This guard keeps a flat hand off two propellers on one side of a palm-sized drone, and users remove it by hand for cleaning. Measure from the point midway between the rotor axes, with x outboard and z up from the floor. The axes stand at y = ±39 mm. Each propeller is 65 mm across, its hub ending at z = 21.6. Round each is a duct with its deck at z = 21 and a skirt of 39.8 mm radius that ends in a ledge at z = 16.3, 0.9 mm deep, with the duct hollow behind it. A hollow of 4.5 mm radius about x = 20.8 joins the skirts, and the deck has a 2.15 mm hole at x = 12.5, y = 0. The drone's body stands inboard of x = -35, up to z = 41 at the front and 26 at the tail. It holds a flat hand up on that side, where the guard may stay open. The ducts and deck on the drone's other side are these turned half round. The guard meets furniture, pressing hands and room humidity. Moulds open in one straight pull. 200,000 are needed a year.

Turned half round, the same piece fits the drone's other side, so one mould makes all 200,000. It is injection moulded in polypropylene. Nylon would swell about 0.7% in humid air, which over 75 mm moves the end hooks 0.53 mm.

Six hooks reach under the skirts' ledge and hold by 0.76 mm. Above each hook the rim has a gap, through which the mould shapes the barb without a slide. The rim sits on the deck and laps the skirt down to z = 19.5. A 2 mm peg in the deck's hole locates the bridge between the two halves.

Ribs 1.4 mm wide and 1.7 mm deep rise to z = 31.2. Their undersides clear the hub by 7.9 mm. They cross near the middle, so a hard press there lands on the hub before the blades. Fillets of 0.8 mm ease the joints at the inner ring.

The part in FreeCAD (millimetres):

```python
"""Cage. Two cages and their bridge; the same piece serves either side."""

import FreeCAD as App
import Part
from FreeCAD import Vector
from math import atan2, cos, degrees, hypot, radians, sin, sqrt, tan

SHUT_DRAFT = 3  # at the edges of windows, where a mould's halves shut on each other
ROTOR_X, ROTOR_Y = 50, 39
DUCT_R = 39.7
SKIRT_Z = 16.3
DECK_Z = 21
WAIST_R = 4.5  # blend between the front and the rear duct
WAIST_X = ROTOR_X + sqrt((DUCT_R + WAIST_R) ** 2 - ROTOR_Y**2)
WAIST_ANGLE = -degrees(atan2(ROTOR_Y, WAIST_X - ROTOR_X))
CAGE_Z, CAGE_RING_R, RIB_W, RIB_H = 31.2, 18.4, 1.4, 1.7
RIM_IN, RIM_OUT, RIM_TOP, RIM_LOW = 38.2, 40.8, 23.2, 19.5
CAGE_FORK, CAGE_KNEE = (6.3, 20), (3.7, 207)
CAGE_OUTER_ENDS, CAGE_END, CAGE_BRIDGE_END = ((39, -25.5), (39, 58.5)), (39.6, 120.5), (37.8, -95)
CLIP_ANGLES, CLIP_W, BARB = (-45, 34.5, 114), 5.6, 0.8
BRIDGE_Z = 26
PEG_X, PEG_D, PEG_Z = 12.5, 2, 18.5  # peg from the bridge through the deck

ORIGIN, Y, Z = Vector(0, 0, 0), Vector(0, 1, 0), Vector(0, 0, 1)


def polar(r, angle):
    return r * cos(radians(angle)), r * sin(radians(angle))


def outline(corners, v_axis=Y):
    """A face through (u, v) or (u, v, radius) corners, with u along x."""
    points = [Vector(c[0], 0, 0) + v_axis * c[1] for c in corners]
    runs = []
    for i, (p, c) in enumerate(zip(points, corners)):
        if len(c) < 3:
            runs.append([p])
            continue
        r = c[2]
        a = (points[i - 1] - p).normalize()
        b = (points[(i + 1) % len(points)] - p).normalize()
        half_angle = a.getAngle(b) / 2
        reach = r / tan(half_angle)
        middle = (a + b).normalize() * (r / sin(half_angle) - r)
        runs.append([p + a * reach, p + middle, p + b * reach])
    edges = []
    for run, following in zip(runs, runs[1:] + runs[:1]):
        if len(run) == 3:
            edges.append(Part.Arc(*run).toShape())
        edges.append(Part.LineSegment(run[-1], following[0]).toShape())
    return Part.Face(Part.Wire(edges))


def turned(corners, arc=360, start=0):
    """The solid of revolution of (radius, height) corners."""
    return outline(corners, Z).revolve(ORIGIN, Z, arc).rotated(ORIGIN, Z, start)


def along(corners, y0, y1):
    """(x, z) corners drawn out from y0 to y1."""
    return outline(corners, Z).translated(Vector(0, y0, 0)).extrude(Vector(0, y1 - y0, 0))


def both_ends(shape):
    """The shape about the rotor at either end."""
    return [shape.translated(Vector(0, ROTOR_Y, 0)), shape.mirror(ORIGIN, Y).translated(Vector(0, -ROTOR_Y, 0))]


def tube(r, width, z, height):
    """A ring about the rotor's axis, with its seam toward -x."""
    outer = Part.makeCylinder(r + width / 2, height, Vector(0, 0, z))
    inner = Part.makeCylinder(r - width / 2, height, Vector(0, 0, z))
    return outer.cut(inner).rotated(ORIGIN, Z, 180)


def rib(a, b, z, height, round_end=True):
    """An upright wall from a to b."""
    a, b = Vector(a[0], a[1], z), Vector(b[0], b[1], z)
    ahead = (b - a).normalize() * (RIB_W / 2)
    side = Vector(-ahead.y, ahead.x, 0)
    end = Part.Arc(b - side, b + ahead, b + side) if round_end else Part.LineSegment(b - side, b + side)
    edges = [
        Part.LineSegment(a + side, a - side).toShape(),
        Part.LineSegment(a - side, b - side).toShape(),
        end.toShape(),
        Part.LineSegment(b + side, a + side).toShape(),
    ]
    return Part.Face(Part.Wire(edges)).extrude(Vector(0, 0, height))


def dome(depth):
    """The shell that the ribs of a cage are cut from."""
    def curve(d):
        points = [(CAGE_RING_R + 1, CAGE_Z - d), (30 - 0.2 * d, CAGE_Z - d), (36.5 - 0.7 * d, CAGE_Z - 1.2 - 0.9 * d), (RIM_IN + 1.6 - d, RIM_TOP - 0.9 - 0.3 * d)]
        return [Vector(x, 0, z) for x, z in points]

    top, under = curve(0), curve(depth)[::-1]
    top_curve, under_curve = Part.BezierCurve(), Part.BezierCurve()
    top_curve.setPoles(top)
    under_curve.setPoles(under)
    low, high = Vector(0, 0, under[-1].z), Vector(0, 0, top[0].z)
    edges = [
        top_curve.toShape(),
        Part.LineSegment(top[-1], under[0]).toShape(),
        under_curve.toShape(),
        Part.LineSegment(under[-1], low).toShape(),
        Part.LineSegment(low, high).toShape(),
        Part.LineSegment(high, top[0]).toShape(),
    ]
    return Part.Face(Part.Wire(edges)).revolve(ORIGIN, Z, 360)


def rim_section(mirrored_at=0):
    corners = [(RIM_IN, DECK_Z), (DUCT_R - 0.6, DECK_Z), (DUCT_R + 0.15, DECK_Z - 0.7), (DUCT_R + 0.2, RIM_LOW), (RIM_OUT, RIM_LOW), (RIM_OUT - 0.05, DECK_Z + 0.3, 1), (RIM_IN + 0.9, RIM_TOP, 0.6), (RIM_IN + 0.05, RIM_TOP)]
    return [(mirrored_at - c[0], *c[1:]) for c in corners] if mirrored_at else corners


def clip_wedge():
    """A hook and the gap above it have the same leaning flanks."""
    low, high = SKIRT_Z - 2, RIM_TOP + 3
    half = CLIP_W / 2 - (RIM_LOW - low) * tan(radians(SHUT_DRAFT))

    def ring(e, z):
        x0, x1, y = RIM_IN - 0.7 - e, RIM_OUT + 1 + e, half + e
        return Part.makePolygon([Vector(x0, -y, z), Vector(x1, -y, z), Vector(x1, y, z), Vector(x0, y, z), Vector(x0, -y, z)])

    return Part.makeLoft([ring(0, low), ring((high - low) * tan(radians(SHUT_DRAFT)), high)], True, True)


def clip_window(angle):
    """The gap in the rim above a hook."""
    gap = along([(RIM_IN - 2, SKIRT_Z - 0.2), (DUCT_R + 0.12, SKIRT_Z - 0.2), (DUCT_R + 0.23, RIM_TOP + 3), (RIM_IN - 2, RIM_TOP + 3)], -CLIP_W, CLIP_W)
    return gap.common(clip_wedge()).rotated(ORIGIN, Z, angle)


def bridge(depth=RIB_H + 0.1):
    """The arch that joins the two cages of a side over the deck, about the point midway between their rotors."""
    start, knee = polar(RIM_IN + 0.3, WAIST_ANGLE - 3), polar(*CAGE_BRIDGE_END)[0] - RIB_W / 2 - 0.3
    tip = (start[0], ROTOR_Y + start[1])
    z = 10
    tip_a, tip_b = Vector(tip[0], tip[1], z), Vector(tip[0], -tip[1], z)
    knee_a, knee_b = Vector(knee, 2.1, z), Vector(knee, -2.1, z)
    edges = [
        Part.Arc(tip_a, Vector(6, 2.3, z), knee_a).toShape(),
        Part.LineSegment(knee_a, knee_b).toShape(),
        Part.Arc(knee_b, Vector(6, -2.3, z), tip_b).toShape(),
        Part.Arc(tip_b, Vector(WAIST_X - ROTOR_X - WAIST_R - 0.3, 0, z), tip_a).toShape(),
    ]
    plan = Part.Face(Part.Wire(edges)).extrude(Vector(0, 0, 20))
    top = [(20, RIM_TOP - 0.2), (16, RIM_TOP - 0.1, 8), (5, BRIDGE_Z, 25), (-6, BRIDGE_Z + 0.2)]
    return plan.common(along([*top, *((x, z - depth, *r) for x, z, *r in top[::-1])], -10, 10))


fork, knee = polar(*CAGE_FORK), polar(*CAGE_KNEE)
sector = outline([fork, *(polar(*e) for e in CAGE_OUTER_ENDS)])
spokes = [*((fork, polar(*e)) for e in CAGE_OUTER_ENDS), (knee, polar(*CAGE_END)), (knee, polar(*CAGE_BRIDGE_END))]

web_z, web_h = DECK_Z + 0.3, 12
web = tube(CAGE_RING_R, RIB_W, web_z, web_h)
web = web.cut(outline([knee, polar(*CAGE_END), (-45, 30), (-45, -38), polar(*CAGE_BRIDGE_END)]).extrude(Vector(0, 0, 40)))
web = web.multiFuse([rib(fork, knee, web_z, web_h, False), *(rib(a, b, web_z, web_h) for a, b in spokes)]).removeSplitter()
ring_corners = [
    e for e in web.Edges
    if e.BoundBox.ZLength > 1 and abs(hypot(e.CenterOfMass.x, e.CenterOfMass.y) - CAGE_RING_R) < RIB_W
]
web = web.makeFillet(0.8, ring_corners)

half = web.common(dome(RIB_H))
half = half.cut(Part.makeBox(15, 15, BRIDGE_Z - RIB_H - DECK_Z, Vector(-10, -45, DECK_Z)))

# the filled sector and its grooves, alike in all four ducts
filled = Part.makeCylinder(CAGE_RING_R, 1, Vector(0, 0, CAGE_Z - 1.1))
half = half.fuse(filled.common(sector.extrude(Vector(0, 0, 40))))
groove_area = sector.makeOffset2D(-RIB_W).extrude(Vector(0, 0, 40))
for r in (16, 13.5, 11):
    half = half.cut(tube(r, 0.6, CAGE_Z - 0.35, 1).common(groove_area))

half = half.fuse(turned(rim_section(), arc=CAGE_END[1] + 1.5 - WAIST_ANGLE, start=WAIST_ANGLE))
for angle in CLIP_ANGLES:
    hook = along([(DUCT_R + 0.1 - BARB, RIM_LOW + 0.7), (RIM_OUT - 0.3, RIM_LOW + 0.7), (RIM_OUT + 0.03, RIM_LOW + 0.2), (RIM_OUT - 0.05, SKIRT_Z - 1.5, 0.6), (DUCT_R + 0.15, SKIRT_Z - 1.5), (DUCT_R + 0.1 - BARB, SKIRT_Z - 0.55)], -CLIP_W, CLIP_W)
    half = half.fuse(hook.common(clip_wedge()).rotated(ORIGIN, Z, angle))
    half = half.cut(clip_window(angle))
half = half.removeSplitter()

waist = turned(rim_section(DUCT_R + WAIST_R), arc=-2 * WAIST_ANGLE, start=180 + WAIST_ANGLE).translated(Vector(WAIST_X - ROTOR_X, 0, 0))
peg = turned([(0, RIM_TOP), (PEG_D / 2 + 0.03, RIM_TOP), (PEG_D / 2 - 0.03, PEG_Z + 0.6), (PEG_D / 2 - 0.4, PEG_Z), (0, PEG_Z)]).translated(Vector(PEG_X, 0, 0))

cage = waist.multiFuse(both_ends(half)).removeSplitter()
result = cage.fuse(bridge()).fuse(peg).removeSplitter()
Part.show(result)
```
